This housing joins a servo motor to a linear slide and encloses their belt. Positions are from the screw's axis (sideways toward the motor, up) and from the slide's end face.
- Slide: round bearing cap 44.96 across, 6 proud; M5 threads at ±25, ±11; 4 mm dowel, 6 proud, at -38.5, -16; cover's M4 threads at ±22, +24.5.
- Motor: on the same side as the slide, at 115, adjustable by ±2.5; pilot 50 x 3, M4 screws on a 70 circle. They enter a sliding plate 60 x 64.4 x 8, centred 1.5 below the axis and drawn outward by an M4 screw.
- Shafts reach 44.5 out; pulleys 43 across. Belt pull 220 N, 26 out.
- Three cables enter at -13, -28; plugs need a 9 mm hole.
- Flatted M12 socket, 15.5 long, opposite the motor, not proud. M4 earth point, which also earths the slide through the housing.
- Removable lid.
- Bed 40 below; fixtures pass 37 above.
- 600 a year.

Belt life depends on parallel shafts, so the slide and the motor sit on one plane, cut in one set-up. I mill the box from 6061-T6 bar, 55 x 216 x 73. About 74% becomes chips, but 600 a year doesn't justify a casting die.

The floor is 7 mm. A 45 mm bore centres it on the bearing cap, and the dowel sets its angle. The motor's pilot and screws get long holes with 5 mm between end centres, which gives the ±2.5.

The pocket is 65 high, so the sliding plate has 0.3 mm above and below and can hardly turn. The tension screw sits sunk in the 6 mm end wall.

The opposite wall is 16 thick to bury the socket: a 26 mm recess, 13 deep, leaves a 3 mm panel, and the barrel ends 0.5 mm below the surface. The earth screw has its own spot-face, kept bare. The face against the slide is kept bare too, as anodising there would insulate the slide from earth. Outside, the box clears bed and fixtures by 2 mm each.

The part in CadQuery (millimetres):

```python
"""Belt box.

x = 0 is the slide's end face, with the box toward -x. y = 0 is the screw's axis, with the motor toward +y.
z = 0 is the bed, 40 below the screw's axis.
"""

import math
import cadquery as cq

PITCH = {2: 0.4, 3: 0.5, 4: 0.7, 5: 0.8, 6: 1.0}
CLEARANCE = {3: 3.4, 4: 4.5, 5: 5.5}
COUNTERBORE = {4: 7.5, 5: 9.5}
DRILL_POINT = 140
LEAD_IN = 0.5
DOWEL_SLIP = 4.02
DOWEL_LEAD_IN = 0.3
SIDES = (-1, 1)
AXIS_Z = 40
PORT_Y = 22
PORT_Z = 64.5
PORTS = [(s * PORT_Y, PORT_Z) for s in SIDES]
RETAINER_D = 45
TIE_Y = 25
TIE_RISE = 11
BELT_PITCH = 5
BELT_TEETH = 70
TEETH = 24
MOTOR_Y = (BELT_TEETH - TEETH) * BELT_PITCH / 2
MOTOR_PCD = 70
PILOT_D = 50
MOTOR_BOLTS = [(a * MOTOR_PCD / math.sqrt(8), b * MOTOR_PCD / math.sqrt(8)) for a in SIDES for b in SIDES]
PLATE_T = 8
BOX_L, BOX_W, BOX_Y0 = 55, 216, -60.5
BOX_Z0, BOX_Z1 = 2, 75
BOX_FLOOR, BOX_WALL, BOX_FRONT_WALL, BOX_BACK_WALL, BOX_CORNER_R = 7, 4, 16, 6, 10
BOX_Y1, BOX_H = BOX_Y0 + BOX_W, BOX_Z1 - BOX_Z0
BOX_MID = (BOX_Y0 + BOX_W / 2, BOX_Z0 + BOX_H / 2)
ROOM_W, ROOM_H = BOX_W - BOX_FRONT_WALL - BOX_BACK_WALL, BOX_H - 2 * BOX_WALL
ROOM_MID = (BOX_Y0 + BOX_FRONT_WALL + ROOM_W / 2, BOX_MID[1])
TENSION, PILOT_SLOT_W = 2.5, PILOT_D + 0.1  # the motor slides so far each way
TENSION_SINK = 4
TENSION_MOUTH = (-BOX_FLOOR - PLATE_T / 2, BOX_Y1, AXIS_Z)
BOX_TIES = [(a * TIE_Y, AXIS_Z + b * TIE_RISE) for a in SIDES for b in SIDES]
BOX_DOWEL = (-38.5, 24)
LID_INSET = 6
LID_THREAD = 8.5
GROMMET_HOLE = 9
GROMMET_SEAT = (-13, 12)
SOCKET_X = -30
SOCKET_Z = 28
SOCKET_D = 12
SOCKET_FLAT = 5.3
SOCKET_PLAY = 0.1
SOCKET_SINK_D = 26
SOCKET_PANEL = 3
SOCKET_SINK = BOX_FRONT_WALL - SOCKET_PANEL
SOCKET_MOUTH, SOCKET_SEAT = (SOCKET_X, BOX_Y0, SOCKET_Z), (SOCKET_X, BOX_Y0 + BOX_FRONT_WALL, SOCKET_Z)
EARTH_Z = 54
EARTH_SINK_D = 20
EARTH_SINK = 4
EARTH_MOUTH = (SOCKET_X, BOX_Y0, EARTH_Z)


def drilled_depth(size, thread):
    """How deep the core hole of a blind thread is at its full diameter."""
    return thread + 2 * PITCH[size]


def point_length(d):
    return d / 2 / math.tan(math.radians(DRILL_POINT / 2))


def tapped_hole(size, thread):
    """The space of a blind threaded hole, going down from the origin."""
    core = size - PITCH[size]
    depth = drilled_depth(size, thread)
    return (
        cq.Workplane("XZ")
        .polyline([
            (0, 0),
            (size / 2, 0),
            (size / 2, -thread),
            (core / 2, -thread),
            (core / 2, -depth),
            (0, -depth - point_length(core)),
        ])
        .close()
        .revolve(360, (0, 0, 0), (0, 1, 0))
        .val()
    )


end_face = cq.Workplane("YZ")
motor_face = cq.Workplane("YZ", origin=(0, MOTOR_Y, AXIS_Z))

room = (
    cq.Workplane("YZ", origin=(-BOX_FLOOR, *ROOM_MID))
    .rect(ROOM_W, ROOM_H)
    .extrude(-BOX_L)
    .edges("|X")
    .fillet(BOX_CORNER_R)
)
box = cq.Workplane("YZ", origin=(0, *BOX_MID)).rect(BOX_W, BOX_H).extrude(-BOX_L).cut(room)

# long holes for the motor's pilot and screws
box = (
    box.copyWorkplane(motor_face)
    .slot2D(2 * TENSION + PILOT_SLOT_W, PILOT_SLOT_W)
    .cutBlind(-BOX_FLOOR)
    .faces(">X")
    .edges("not(<Y or >Y or <Z or >Z)")
    .chamfer(LEAD_IN)
)
box = (
    box.copyWorkplane(motor_face)
    .pushPoints(MOTOR_BOLTS)
    .slot2D(2 * TENSION + CLEARANCE[4], CLEARANCE[4])
    .cutBlind(-BOX_FLOOR)
)

box = (
    box.copyWorkplane(end_face)
    .pushPoints([(0, AXIS_Z)])
    .cskHole(RETAINER_D, RETAINER_D + 2 * LEAD_IN, 90, depth=BOX_FLOOR)
    .copyWorkplane(end_face)
    .pushPoints(BOX_TIES)
    .hole(CLEARANCE[5], BOX_FLOOR)
    .copyWorkplane(end_face)
    .pushPoints(PORTS)
    .cskHole(CLEARANCE[4], CLEARANCE[4] + 2 * DOWEL_LEAD_IN, 90, depth=BOX_FLOOR)
    .copyWorkplane(end_face)
    .pushPoints([BOX_DOWEL])
    .cskHole(DOWEL_SLIP, DOWEL_SLIP + 2 * DOWEL_LEAD_IN, 90, depth=BOX_FLOOR)
    .copyWorkplane(end_face)
    .pushPoints([GROMMET_SEAT])
    .hole(GROMMET_HOLE, BOX_FLOOR)
)

lid_hole = tapped_hole(3, LID_THREAD)
box = (
    box.copyWorkplane(cq.Workplane("ZY", origin=(-BOX_L, *BOX_MID)))
    .rarray(BOX_H - 2 * LID_INSET, BOX_W - 2 * LID_INSET, 2, 2)
    .cutEach(lambda loc: lid_hole.moved(loc), True)
)

# The socket's barrel with the flat that clocks it.
socket_r = SOCKET_D / 2 + SOCKET_PLAY
flat_z = SOCKET_FLAT + SOCKET_PLAY
flat_y = math.sqrt(socket_r**2 - flat_z**2)
box = (
    box.copyWorkplane(cq.Workplane("XZ", origin=SOCKET_MOUTH))
    .pushPoints([(0, 0)])
    .hole(SOCKET_SINK_D, SOCKET_SINK)
    .copyWorkplane(cq.Workplane("XZ", origin=SOCKET_SEAT))
    .moveTo(-flat_y, flat_z)
    .threePointArc((0, -socket_r), (flat_y, flat_z))
    .close()
    .cutBlind(SOCKET_PANEL)
)

box = (
    box.copyWorkplane(cq.Workplane("XZ", origin=EARTH_MOUTH))
    .pushPoints([(0, 0)])
    .cboreHole(4, EARTH_SINK_D, EARTH_SINK, depth=BOX_FRONT_WALL)
    .copyWorkplane(cq.Workplane("ZX", origin=TENSION_MOUTH))
    .pushPoints([(0, 0)])
    .cboreHole(CLEARANCE[4], COUNTERBORE[4], TENSION_SINK, depth=BOX_BACK_WALL)
)

result = box
```
